An electrician takes this cover off once a year to reach the terminals of an outdoor transformer; in between it must keep out dust and rain to IP54. It closes an opening of 576 × 174 mm in an upright wall and presses on a foam gasket that measures 604 × 202 mm outside. All positions count from the opening's centre: closed-end M6 threaded inserts, sealed to the wall, whose heads stop the cover 2.5 mm off the wall, lie at 0, ±155 and ±310 mm along two rows at ±109 mm, with one more at each end at ±310 mm on the centreline, and a raised drip frame leaves 644 × 240 mm clear. An earth stud and two locating pins will be welded to the back; 300 are made yearly.

With fixed stops under it, the cover only has to stay flat between screws at most 155 mm apart. A plain 2 mm sheet of DC01 does that without folded edges, and it takes the welded stud and pins.

It measures 639 × 235 mm, 2.5 mm short of the drip frame on every side, so it lifts out freely and water can drain past it. The outer screws then sit 9.5 mm from the short edges and 8.5 mm from the long ones, which keeps a 12 mm washer fully on the sheet.

Twelve 6.6 mm holes match the inserts. All of them lie outside the gasket, so water that passes a screw is still on the wet side of the seal. The corners have a 2 mm radius. Laser cutting gives the outline and all holes in one go, and the powder coat comes after welding so that it covers the welds. The earth stud's thread and contact face are masked from it, or the lug would sit on paint and the cover could be left unearthed.

The part in FreeCAD (millimetres):

```python
"""Access panel."""

import FreeCAD as App
import Part
from FreeCAD import Vector

SHEET = 2
PANEL_L = 639
PANEL_H = 235
SCREW_PITCH, SCREW_ROW = 155, 109
CLEAR = {4: 4.5, 6: 6.6, 8: 9, 10: 11, 12: 13.5}  # clearance holes by thread
PANEL_HOLES = [(i * SCREW_PITCH, j * SCREW_ROW) for j in (-1, 0, 1) for i in range(-2, 3) if j or abs(i) == 2]
length = PANEL_L
width = PANEL_H
thickness = SHEET
corner = 2
holes = PANEL_HOLES
d = CLEAR[6]

panel = Part.makeBox(length, width, thickness, Vector(-length / 2, -width / 2, 0))
upright = [e for e in panel.Edges if e.BoundBox.ZLength > thickness / 2]
panel = panel.makeFillet(corner, upright)

drills = [Part.makeCylinder(d / 2, thickness + 2, Vector(x, y, -1)) for x, y in holes]
result = panel.cut(drills)
Part.show(result)
```
